The stem joins a bicycle's handlebar to its fork, and its height is set with one bolt. Datum: the steering axis, which leans 15° back, at the top of the headset's locknut.
- Steerer: 22.23 mm bore, from 3.5 to 110 mm below the datum. The locknut's opening is 22.5 mm.
- An M8 × 160 bolt pulls up a 22 mm wedge, whose face slopes 55° from square, to jam the stem.
- Bar centre: 73 mm ahead of the axis and 36 mm above the datum, measured square to the axis and along it. It must rise a further 25 mm with 60 mm of stem still in the steerer, and the limit must be marked.
- The bar sits in a split sleeve, 25.4 mm outside and 36 mm long, which has to be clamped.
- Load: 400 N down on one grip, 232 mm to the side.
- 20,000 a year; polished.

A push on one grip twists the stem by 400 × 232 = 93 N m, and that sets the sections. The extension is a solid 21 mm round, at 51 MPa in shear. The quill is 22.15 mm with a 14 mm hollow, and bends at 103 MPa where it enters the steerer. 6061-T6 carries both.

It is forged in one piece with knuckle, extension and eye. The quill is then turned and drilled, and its foot cut on the wedge's 55° slope. A shallow ring 70 mm from the foot marks the limit.

The extension is level, so it meets the leaning quill at an angle. It runs into the eye through a 6 mm blend, because a sharp corner there would start a fatigue crack. The eye has 4.3 mm of wall at its middle and a 2 mm slit, closed by one M6 screw from below. Fatigue at the knuckle is still to be tested.

CAD program (CadQuery, mm):

```python
"""Stem. The origin is on the steering axis, 69 mm above the locknut's top; z runs up the axis, and -x points ahead."""

import math
import cadquery as cq

LEAN = 15  # head and seat tubes stand at 75 degrees
QUILL_D = 22.15
QUILL_L = 150
QUILL_HOLLOW = 14
QUILL_DRILLED = 100
NECK = 45
KNUCKLE = [(0, -NECK), (QUILL_D, -NECK), (24, 3 - NECK), (24, -30, 40), (31, -1, 3), (0, 0.5)]
REACH, EXTENSION_AT, EXTENSION_D, EYE_D, EYE_W, EYE_DROP, EYE_BLEND = 76, -12, 21, 34, 36, 1, 6
PINCH_SLOPE, PINCH_AT, PINCH_SEAT, PINCH_SLIT = 32, 18, 11, 2
STEM_BOLT_SEAT = 8
WEDGE_ANGLE = 55
WEDGE_SLOPE = math.tan(math.radians(WEDGE_ANGLE))
QUILL_FOOT = -QUILL_L - QUILL_D / 2 * WEDGE_SLOPE
MARK_DEPTH = 0.15
MARK_R = 2.5
QUILL_MARK = 70
EYE_BORE = 25.4
SEAT_SLOPE = math.tan(math.radians(31))  # the point of a 118 degree drill
ORIGIN = (0, 0, 0)
ACROSS, FLIP = cq.Location(ORIGIN, (90, 0, 0)), cq.Location(ORIGIN, (180, 0, 0))  # a piece's z to the left; end for end
EXTENSION = cq.Location((0, 0, EXTENSION_AT), (0, -LEAN, 0))  # level
EYE = EXTENSION * cq.Location((-REACH, 0, -EYE_DROP))
PINCH = EYE * cq.Location(ORIGIN, (0, PINCH_SLOPE, 0)) * cq.Location((PINCH_AT, 0, 0)) * FLIP  # in the slit, z toward the bolt's head


def turned(place, profile):
    """A round piece about the z of a place, from corners (diameter, z) or (diameter, z, radius), the first on the axis."""
    points = [cq.Vector(d / 2, z) for d, z, *_ in profile]
    half = cq.Workplane(cq.Plane(place * ACROSS)).moveTo(points[0].x, points[0].y)
    for before, here, after, corner in zip(points, points[1:], points[2:] + points[:1], profile[1:]):
        if corner[2:]:
            u, v = (here - before).normalized(), (after - here).normalized()
            cut = corner[2] * math.tan(u.getAngle(v) / 2)
            start, end = here - u * cut, here + v * cut
            half = half.lineTo(start.x, start.y).tangentArcPoint((end.x, end.y), relative=False)
        else:
            half = half.lineTo(here.x, here.y)
    return half.close().revolve(360, (0, 0, 0), (0, 1, 0))


def rod(place, d, start, end):
    """A cylinder along the z of a place."""
    return cq.Workplane(cq.Plane(place)).workplane(offset=start).circle(d / 2).extrude(end - start)


def drilled(place, d, depth):
    """A blind hole down the z of a place, with the drill's point."""
    return turned(place, [(0, -depth - d / 2 * SEAT_SLOPE), (d, -depth), (d, 0), (0, 0)])


def ring_groove(d, z, depth, radius):
    return (
        cq.Workplane("XZ")
        .moveTo(d / 2 - depth + radius, z)
        .circle(radius)
        .revolve(360, (0, 0, 0), (0, 1, 0))
    )


SLANT = cq.Location((0, 0, -QUILL_L), (0, -WEDGE_ANGLE, 0))
UPRIGHT = cq.Location(ORIGIN)


def stem_forging():
    along = EXTENSION * cq.Location(ORIGIN, (0, -90, 0)) * cq.Location(ORIGIN, (0, 0, 90))
    eye = [(0, -EYE_W / 2), (EYE_D - 3, -EYE_W / 2, 2), (EYE_D, 0), (EYE_D - 3, EYE_W / 2, 2), (0, EYE_W / 2)]
    boss = [(0, -10), (15, -9), (15, PINCH_SEAT + 0.5, 2), (0, PINCH_SEAT + 1.2)]
    return (
        turned(UPRIGHT, KNUCKLE)
        .union(rod(along, EXTENSION_D, 0, REACH))
        .edges("not (%LINE or %CIRCLE)")  # where the extension meets the knuckle
        .fillet(2)
        .union(turned(EYE * ACROSS, eye))
        .edges("not (%LINE or %CIRCLE)")
        .filter(lambda e: e.Center().x < -REACH / 2)  # where the extension meets the eye
        .fillet(EYE_BLEND)
        .union(turned(PINCH, boss))
    )


below_slant = cq.Workplane(cq.Plane(SLANT)).rect(3 * QUILL_D, 3 * QUILL_D).extrude(-2 * QUILL_D)

result = (
    stem_forging()
    .union(rod(UPRIGHT, QUILL_D, -QUILL_L - QUILL_D, -NECK))
    .cut(below_slant)
    .cut(ring_groove(QUILL_D, QUILL_FOOT + QUILL_MARK, MARK_DEPTH, MARK_R))
    .cut(rod(UPRIGHT, 9, -QUILL_L, 1))
    .cut(rod(UPRIGHT, 14, -STEM_BOLT_SEAT, 1))
    .cut(drilled(cq.Location((0, 0, QUILL_FOOT)) * FLIP, QUILL_HOLLOW, QUILL_DRILLED))
    .cut(rod(EYE * ACROSS, EYE_BORE, -EYE_W, EYE_W))
    .cut(rod(PINCH, 14, PINCH_SEAT, 20))
    .cut(rod(PINCH, 6.6, 0, 20))
    .cut(rod(PINCH, 6, -16, 0))  # M6
    .cut(drilled(PINCH, 5, 18))
    .cut(cq.Workplane(cq.Plane(PINCH)).box(18, 2 * EYE_W, PINCH_SLIT))
)
```
